A patrol robot needs a carrier for the soft contact edge across its front, 100 a year. The edge is self-adhesive, 470 mm long and 20 high; its flat back stands upright, 24 mm ahead of a row of M5 threads in the robot's floor, with its middle 38 mm below the floor's underside. The threads lie 55 and 160 mm to each side of the centre line. The edge's 3.5 mm lead leaves its back 122 mm left of centre, 5 mm above the edge's middle. More than 200 mm from centre, the body skin comes down to 8 mm below the floor's underside, and tyres turn 35 mm behind the edge's back. Someone may push straight back with 250 N, 10 mm from either end, outdoors in rain.

The push falls well outside the last screw, so the ends decide the lower lip. I cut the rail from 3 mm aluminium, bend it to a channel and powder coat it. The top flange takes four M5 screws, and the 54 mm web carries the edge. A 48 mm web would end level with the edge's underside, and the lower bend's outside radius of 6 mm would leave only 14 of the edge's 20 mm on flat metal. So the web runs 6 mm below the edge, and all 20 mm stick.

Beyond 185 mm from centre, everything above the edge is cut away so that the ends pass under the skin. There the 250 N acts on a 40 mm lever: 10 N m. The remaining 26 × 3 strip alone would see 10,000 / 39 = 256 MPa and yield. A lower lip, reaching 16 mm back from the front face, brings that down to about 70 MPa and stays 19 mm clear of the tyres.

The flange works harder than the ends. The push acts 38 mm below it and bends it at the last screw with 250 × 38 = 9,500 N mm. Over the 50 mm of flange around that screw, 25 mm to each side, this makes 9,500 / 75 = 127 MPa. The sheet is 5052-H32, which yields at about 193 MPa, so it holds.

A 7 mm hole passes the lead. Two bends need no special tool, which suits 100 a year.

The part in build123d (millimetres):

```python
"""Bumper rail. A channel: its lower lip stiffens the ends that stand out before the tyres.
x runs forward from the robot's drive axle, y to its left from the centre line, z up from the ground.
The underside of the robot's floor is at z = 175, the threads are at x = 136 and the edge's back is at x = 160."""

import math
from build123d import *

FLOOR_Z = 175
FLOOR_T = 4
FRAME_T = 3
FLOOR_HALF = 205
FLOOR_TOP = FLOOR_Z + FLOOR_T
BATTERY_X = -164
BATTERY_BAY = (-58, 50, 56, 32)
BUMPER_X = 160
BUMPER_Z = 137
BUMPER_HALF = 235
BUMPER_H = 20
BUMPER_LIP = 16
BUMPER_SCREWS = [(136, y) for y in (-160, -55, 55, 160)]
GROMMETS = [(0, -85), (0, 85), (96, 122), *[(BATTERY_X + BATTERY_BAY[0], s * 151) for s in (-1, 1)]]  # lead holes in the robot's floor; only the third is used here: the edge's lead runs straight back to it
CLEAR = {2.5: 2.9, 3: 3.4, 4: 4.5, 5: 5.5, 6: 6.6, 8: 9}


def on(plane, points, lift=0):
    """Places on a plane, each with its z along the plane's normal."""
    return [plane.location * Pos(x, y, lift) for x, y in points]


def facing(points, normal):
    return [Plane(p, z_dir=normal).location for p in points]


def level(z):
    return Plane.XY.offset(z)


def shifted(points, by):
    """A clockwise outline with each side moved outward by its own amount."""
    sides = []
    for a, b, d in zip(points, points[1:] + points[:1], by if isinstance(by, list) else [by] * len(points)):
        n = Vector(a[1] - b[1], b[0] - a[0]).normalized()
        sides.append((n, n.X * a[0] + n.Y * a[1] + d))
    return [((c * m.Y - d * n.Y) / n.cross(m).Z, (n.X * d - m.X * c) / n.cross(m).Z) for (n, c), (m, d) in zip(sides[-1:] + sides, sides)]


def turns(points):
    """1 where an outline turns left, -1 where it turns right."""
    return [math.copysign(1, (b[0] - a[0]) * (c[1] - b[1]) - (b[1] - a[1]) * (c[0] - b[0])) for a, b, c in zip(points[-1:] + points, points, points[1:] + points[:1])]


def rounded(points, radii=0):
    """A closed outline with a radius at each corner."""
    face = Face(Wire.make_polygon(points))
    for p, r in zip(points, radii if isinstance(radii, list) else [radii] * len(points)):
        if r:
            face = face.fillet_2d(r, [face.vertices().sort_by_distance((*p, 0))[0]])
    return face if face.normal_at().Z > 0 else -face


def folded(line, t):
    """The section of a bent sheet that lies to the right of the line; the inside radius is one thickness."""
    ends = [Vector(b[1] - a[1], a[0] - b[0]).normalized() * t for a, b in (line[:2], line[-2:])]
    other = [tuple(Vector(line[0]) + ends[0])[:2], *[shifted(line[k:k + 3], -t)[1] for k in range(len(line) - 2)], tuple(Vector(line[-1]) + ends[1])[:2]]
    bends = turns(line)[1:-1]
    return rounded(line + other[::-1], [0, *[t * (1.5 - k / 2) for k in bends], 0, 0, *[t * (1.5 + k / 2) for k in bends[::-1]], 0])


def pad(face, plane, amount, both=False):
    """A sketch laid on a plane and extruded."""
    return Solid.extrude(plane.offset(-amount * both).location * face, plane.z_dir * amount * (1 + both))


def bores(places, d, depth, above=0.5):
    """Plain holes that go into the work at each place."""
    return [p * Pos(0, 0, -depth) * Solid.make_cylinder(d / 2, depth + above) for p in places]


def oblong(x0, x1, y0, y1, r=0):
    return rounded([(x0, y0), (x1, y0), (x1, y1), (x0, y1)], r)


EDGE_LEAD = facing([(BUMPER_X, GROMMETS[2][1], BUMPER_Z + 5)], (1, 0, 0))[0]

low = BUMPER_Z - BUMPER_H / 2 - 2 * FRAME_T  # the lower bend, with an outside radius of two thicknesses, lies below the edge's flat back
with BuildPart() as rail:
    add(pad(folded([(BUMPER_X - 36, FLOOR_Z), (BUMPER_X, FLOOR_Z), (BUMPER_X, low), (BUMPER_X - BUMPER_LIP, low)], FRAME_T), Plane.XZ, BUMPER_HALF, both=True))
    add([pad(oblong(s * (FLOOR_HALF - 20), s * 300, BUMPER_Z + BUMPER_H / 2, FLOOR_TOP + 5, 3), Plane.YZ.offset(BUMPER_X), 40, both=True) for s in (1, -1)], mode=Mode.SUBTRACT)  # the ends pass under the body skin
    add(bores(on(level(FLOOR_Z), BUMPER_SCREWS), CLEAR[5], FRAME_T) + bores([EDGE_LEAD], 7, FRAME_T), mode=Mode.SUBTRACT)

result = rail.part
```
